- Outer half of a toy robot's right forearm. With the inner half it closes over the elbow and holds a turning hand.
- Datum: elbow axis in the seam plane, forearm hanging.
- Upper arm's knuckle: 19.4 mm across, side face 7.5 out, with a 6.2 mm hole. Round it runs a slot, radii 5 to 8 and 140.6° long, meant to stop the elbow after 80°. On the knuckle's other face the inner half squeezes an O-ring, 6 by 1.5 mm, which keeps the elbow as it is set and presses the knuckle towards this half.
- Hand: an 8 mm stem enters 37.5 below and points up; its 11.4 mm flange begins 7.6 above that. An O-ring, 8 by 1.5 mm, sits 2.5 above the entry and must drag a little.
- Inner half: one 2.6 mm screw goes in from each side. Its boss is 22.3 below; its screw comes through 16 below and 6.5 behind.
- Cap: 11 mm wide, from 7 to 26.5 below, glued on the outside with its plug in this half's screw well.
- Load: a 90 N pull on the hand, half of it here.
- 100,000 a year.

Closing two halves over both joints avoids snap fits, so the forearm parts along its length and this half is moulded in ABS, drawn outward, with a 1.5 mm wall.

At the elbow a hollow 6 mm pivot enters the knuckle's hole. A 9 mm pad round it stops 0.05 mm short of the knuckle's face, so this side guides the joint. The stop lug is 60° wide; in a slot of 140.6° that leaves the 80° asked for and 0.6° of play.

The hand's stem runs in two bearings: a block at the entry and a rib 1.1 mm thick just under the flange. Both are 8.2 mm in bore. Each is half a hole, open at the seam, so it needs no side core. The O-ring's groove squeezes the 1.5 mm cord to 1.2. On a pull the flange bears on about 49 mm² over both halves: 90/49 = 1.8 MPa. But the rib also bends. The flange's edge stands about 9 mm inside the wall, which holds the rib along some 46 mm. Held by the wall alone, it would come to 45 × 9 / (46 × 1.1² / 6) = 44 MPa at the seam, where the rib is thinnest, and ABS yields near 40. So three webs 1 mm thick join the rib to the block 1.8 mm below it: one on each side of the stem, 5.7 from its axis and clear of the O-ring's groove, and one outward of it. They run along the draw, so they need no side core either. Between two webs the rib spans 4.7 mm. Taken as a strip that rests on them, with the flange's 1.8 MPa all over it, it comes to 6 × 1.8 × 4.7² / (8 × 1.1²) = 25 MPa, a margin of 1.6. The inner half bears the other 45 N, and its designer is asked for the same three webs.

One screw well and one boss, set apart, draw the halves together.

The model, in CadQuery:

```python
"""Forearm outer right."""

import math
import cadquery as cq


def tan(angle):
    return math.tan(math.radians(angle))


def rect(u0, u1, v0, v1):
    return [(u0, v0), (u1, v0), (u1, v1), (u0, v1)]


THIN = 1.5  # wall
DRAFT = 1
CORE_DRAFT = 0.6  # ribs and bosses
PLAY = 0.2  # between mouldings that move
PILOT_D = 2.1
SCREW_HOLE_D = 2.9
BOSS_D, WELL_D, WELL_FLOOR, WELL_WALL = 5.2, 5.4, 1.6, 1.1
BOSS_LENGTH = 13  # where a shell is deeper, the other half's well reaches over the seam to the boss
NEST, NEST_PLAY = 1.2, 0.1  # each boss enters a socket in that well, which locates the halves
KNUCKLE_HALF = 7.5
PIVOT_D = 6
STOP_R, STOP_SPAN = (5.2, 7.8), 60  # radii and angle of the lug on each cheek
FOREARM_LENGTH = 37.5
# station, half width, height, fullness
FOREARM = [(-FOREARM_LENGTH, 12.3, 13, 2.4), (-35.8, 14.4, 15.3, 2.3), (-30, 15.8, 16.6, 2.3), (-20, 15.8, 16.4, 2.3), (-9, 13.6, 14.8, 2.5), (0, 10.8, 13.2, 3),
    (6, 8.2, 12, 3.4), (9.8, 3.6, 10.6, 3.4)]
ELBOW_GAP = [(-25, -6.4), (0, -11.2, 11), (9, -7.2), (25, -7.2), (25, 15), (-25, 15)]
CUFF = (-27.5, -21.5, 0.45)  # from, to, height
ELBOW_CAP_D, ELBOW_CAP_X = 10, 14.4
FOREARM_SCREWS = {1: (0, -22.3, 15), -1: (6.5, -16, 13)}  # by the side of their heads; the outer one lies under the cap
STEM_D = 8
STEM_LENGTH = 7.6
STEM_ROOT = 0.5
WRIST_RING_Z, WRIST_BLOCK = 2.5, 4.6
WRIST_WEBS, WRIST_WEB_T = (-5.7, 0, 5.7), 1  # places from the stem's axis, fore and aft, and thickness
RING_GAP = 1.2  # for the O-ring that keeps the wrist as it is set


def contour(outline, height, grow=0):
    """The outline (y, z, corner radius) as a wire at x = height, set out by grow, with its corners rounded."""
    spots = [cq.Vector(height, c[0], c[1]) for c in outline]
    hand = math.copysign(1, sum(a.cross(b).x for a, b in zip(spots, spots[1:] + spots[:1])))
    corners = []
    for k, spot in enumerate(spots):
        come, go = (spot - spots[k - 1]).normalized(), (spots[(k + 1) % len(spots)] - spot).normalized()
        turn = math.atan2(come.cross(go).x, come.dot(go))
        spot = spot + (come + go).cross(cq.Vector(hand, 0, 0)) * (grow / (1 + come.dot(go)))
        radius = outline[k][2] if len(outline[k]) > 2 else 0
        radius = radius and max(radius + grow * hand * math.copysign(1, turn), 0.2)
        reach = radius * math.tan(abs(turn) / 2)
        corners.append((spot - come * reach, spot + (go - come).normalized() * (radius * (1 / math.cos(turn / 2) - 1)), spot + go * reach, radius))
    edges = []
    for (start, middle, end, radius), following in zip(corners, corners[1:] + corners[:1]):
        if radius:
            edges.append(cq.Edge.makeThreePointArc(start, middle, end))
        edges.append(cq.Edge.makeLine(end, following[0]))
    return cq.Wire.assembleEdges(edges)


def prism(outline, start, end, draft=DRAFT):
    """The outline, true at x = start, drawn to x = end and narrowing by the draft."""
    return cq.Solid.makeLoft([contour(outline, start), contour(outline, end, -abs(end - start) * tan(draft))], True)


def post(spot, d, start, end, draft=CORE_DRAFT):
    """A round post along x, of diameter d at start, narrowing by the draft towards end."""
    length = abs(end - start)
    base, way = cq.Vector(start, *spot), cq.Vector(math.copysign(1, end - start), 0, 0)
    if not draft:
        return cq.Solid.makeCylinder(d / 2, length, base, way)
    return cq.Solid.makeCone(d / 2, d / 2 - length * tan(draft), length, base, way)


def running(lengths):
    """The distance run at the start and after each of the lengths."""
    run = [0]
    for length in lengths:
        run.append(run[-1] + length)
    return run


def stretch(run, s):
    """The index of the stretch that holds the distance s."""
    return min(sum(r <= s for r in run), len(run) - 1) - 1


def half_section(station, half_width, height, fullness, lean, tilt):
    """Half a superellipse over the parting plane; lean and tilt are the draft of its flanks and of its plane."""
    turns = [k * math.pi / 200 for k in range(201)]
    rise = [height * math.sin(t) ** (2 / fullness) if 0 < k < 200 else 0 for k, t in enumerate(turns)]
    fine = [(w, math.copysign(abs(math.cos(t)) ** (2 / fullness), math.cos(t)) * (half_width - lean * w), station + tilt * w)
        for t, w in zip(turns, rise)]
    run = running(math.dist(a, b) for a, b in zip(fine, fine[1:]))
    points = [cq.Vector(*fine[0])]
    for k in range(1, 14):
        s = run[-1] * k / 14
        i = stretch(run, s)
        t = (s - run[i]) / (run[i + 1] - run[i])
        points.append(cq.Vector(*(a + (b - a) * t for a, b in zip(fine[i], fine[i + 1]))))
    points.append(cq.Vector(*fine[-1]))
    ways = [cq.Vector(way, -lean, way * tilt).normalized() * (run[-1] / 14) for way in (1, -1)]
    arch = cq.Edge.makeSpline(points, tangents=ways, parameters=list(range(15)), scale=False)
    return cq.Wire.assembleEdges([arch, cq.Edge.makeLine(points[-1], points[0])])


def faired(rows, count):
    """Rows at even steps, on curves that pass through the given ones and never overshoot them."""
    steps = [math.hypot(b[0] - a[0], max(abs(q - p) for p, q in zip(a[1:3], b[1:3]))) for a, b in zip(rows, rows[1:])]
    rates = [[(q - p) / h for p, q in zip(a, b)] for a, b, h in zip(rows, rows[1:], steps)]
    slopes = [rates[0], *([2 * p * q / (p + q) if p * q > 0 else 0 for p, q in zip(a, b)] for a, b in zip(rates, rates[1:])), rates[-1]]
    run, out = running(steps), []
    for i in range(count):
        s = i * run[-1] / (count - 1)
        k = stretch(run, s)
        t, h = (s - run[k]) / steps[k], steps[k]
        out.append([(1 + 2 * t) * (1 - t) ** 2 * a + t * (1 - t) ** 2 * h * p + t * t * (3 - 2 * t) * b + t * t * (t - 1) * h * q
            for a, b, p, q in zip(rows[k], rows[k + 1], slopes[k], slopes[k + 1])])
    return out


def hull(rows, grow=0, count=16):
    """A smooth half body through the rows, set out by grow (in, if negative). Flanks and ends have draft."""
    fine = faired(rows, 300)
    first, last, way, out = fine[0][0], fine[-1][0], math.copysign(1, grow), []
    for r in faired(fine, 40) if grow else ():  # a ball of radius grow rolls along each of the profiles
        at = min(max(r[0] + min(grow, 0) * (2 * (r[0] - first) / (last - first) - 1), first), last)
        near = [(f, math.sqrt(grow**2 - (f[0] - at) ** 2)) for f in fine if abs(f[0] - at) < abs(grow)]
        out.append((at + max(grow, 0) * (2 * (at - first) / (last - first) - 1), *(way * max(way * f[i] + lift for f, lift in near) for i in (1, 2)), r[3]))
    rows, wires = faired(out or fine, count), []
    for k, r in enumerate(rows):
        a, b = rows[max(k - 1, 0)], rows[min(k + 1, count - 1)]
        steep = min(math.hypot(1, abs(b[1] - a[1]) / (b[0] - a[0])), 3)
        wires.append(half_section(*r, tan(1.5 * DRAFT) * steep, tan(DRAFT) * (1 - 2 * (r[0] - rows[0][0]) / (rows[-1][0] - rows[0][0]))))
    return cq.Workplane(obj=cq.Solid.makeLoft(wires))


def bore(spot, d, mouth, end, draft=0, lead=0.3):
    """A hole of diameter d with a lead-in at its mouth, narrowing by the draft towards its end."""
    return (
        cq.Workplane("XY", origin=(0, *spot))
        .polyline([(mouth, 0), (mouth, d / 2 + lead), (mouth + lead, d / 2), (end, d / 2 - (end - mouth) * tan(draft)), (end, 0)])
        .close()
        .revolve(360, (0, 0), (1, 0))
    )


def boss_top(screw):
    """How far from the seam the boss ends; below zero it stands over the seam."""
    return screw[2] - BOSS_LENGTH if screw[2] > BOSS_LENGTH else -NEST


def shell_boss(screw, deep):
    return post(screw[:2], BOSS_D, boss_top(screw), deep, -CORE_DRAFT)


def well_tube(screw, deep):
    return post(screw[:2], WELL_D + 2 * WELL_WALL, -(boss_top(screw) + NEST), deep, -CORE_DRAFT)


def forearm_skin():
    low, high, lift = CUFF
    cuff = hull(FOREARM, lift).intersect(prism(rect(-25, 25, low, high), 0, 20))
    shield = hull(FOREARM, 0.9).intersect(
        cq.Workplane("XZ", origin=(0, -8, 0)).polyline([(8, -21), (4.5, -7), (-4.5, -7), (-8, -21)]).close().extrude(12)
    )
    cap = (
        cq.Workplane("XY")
        .polyline([(11, 0), (11, ELBOW_CAP_D / 2 + 0.6), (ELBOW_CAP_X, ELBOW_CAP_D / 2), (ELBOW_CAP_X, 0)])
        .close()
        .revolve(360, (0, 0), (1, 0))
        .faces(">X")
        .edges()
        .fillet(0.8)
    )
    return hull(FOREARM).union(cq.Workplane().add(cuff).add(shield).add(cap))


def stem_hole():
    """The bearing of the hand's stem, with the seat of its O-ring."""
    root, r, seat = STEM_D / 2 + STEM_ROOT + 0.2, (STEM_D + PLAY) / 2, STEM_D / 2 + RING_GAP
    return (
        cq.Workplane("XZ", origin=(0, 0, -FOREARM_LENGTH))
        .polyline([
            (0, -1), (root, -1), (root, 0), (r, STEM_ROOT + 0.1),
            (r, WRIST_RING_Z - 1), (seat, WRIST_RING_Z - 1), (seat, WRIST_RING_Z + 1), (r, WRIST_RING_Z + 1),
            (r, STEM_LENGTH + 1), (0, STEM_LENGTH + 1),
        ])
        .close()
        .revolve(360, (0, 0), (0, 1))
    )


def make_forearm_outer_left():
    cheek, well, boss = KNUCKLE_HALF + 0.6, FOREARM_SCREWS[1], FOREARM_SCREWS[-1]
    wrist = -FOREARM_LENGTH

    room = (
        hull(FOREARM, -THIN)
        .cut(well_tube(well, 20))
        .cut(shell_boss(boss, 20))
        .cut(prism([(4.5, -STOP_R[1] - 0.4, 1), (5.7, 5.5, 4.8), (-5.7, 5.5, 4.8), (-4.5, -STOP_R[1] - 0.4, 1)], cheek, 20, -CORE_DRAFT))
        # the two bearings of the hand's stem
        .cut(prism(rect(-6.4, 6.4, wrist, wrist + WRIST_BLOCK), 0, 20, -CORE_DRAFT))
        .cut(prism(rect(-20, 20, wrist + STEM_LENGTH - 1.2, wrist + STEM_LENGTH - 0.1), 0, 20, -CORE_DRAFT))
    )
    for y in WRIST_WEBS:  # webs that take a pull on the hand from the upper bearing down to the block
        room = room.cut(prism(rect(y - WRIST_WEB_T / 2, y + WRIST_WEB_T / 2, wrist + WRIST_BLOCK - 0.5, wrist + STEM_LENGTH - 0.7), 0, 20, -CORE_DRAFT))

    gap = prism(ELBOW_GAP, 0, cheek, CORE_DRAFT)
    half = forearm_skin().cut(cq.Workplane().add(room).add(gap).add(stem_hole()))

    # the parts of the boss and the well that stand in the other half
    half = half.union(shell_boss(boss, 0)).union(well_tube(well, 0))

    # part of a ring about the elbow, centred on straight down
    stop = (
        cq.Workplane("XY")
        .polyline(rect(KNUCKLE_HALF - THIN, KNUCKLE_HALF + 1, *STOP_R))
        .close()
        .revolve(STOP_SPAN, (0, 0), (1, 0))
        .rotate((0, 0, 0), (1, 0, 0), -90 - STOP_SPAN / 2)
    )
    half = half.union(post((0, 0), PIVOT_D, cheek, 0)).union(stop).union(post((0, 0), 9, cheek, KNUCKLE_HALF + 0.05, 0))

    # the counterbore that sinks a screw to its seat, and the hole through the floor
    seat = WELL_FLOOR - boss_top(well)
    return (
        half.cut(post((0, 0), PIVOT_D - 2.4, 0, 11.6, DRAFT))
        .cut(post(well[:2], WELL_D, seat, 20, -CORE_DRAFT))
        .cut(post(well[:2], SCREW_HOLE_D, seat - WELL_FLOOR, seat + 1, 0))
        .cut(bore(well[:2], BOSS_D + NEST_PLAY, -(boss_top(well) + NEST), -boss_top(well)))
        .cut(bore(boss[:2], PILOT_D, boss_top(boss), boss[2], 0.55))
    )


part = make_forearm_outer_left()

result = part.mirror("YZ")
```
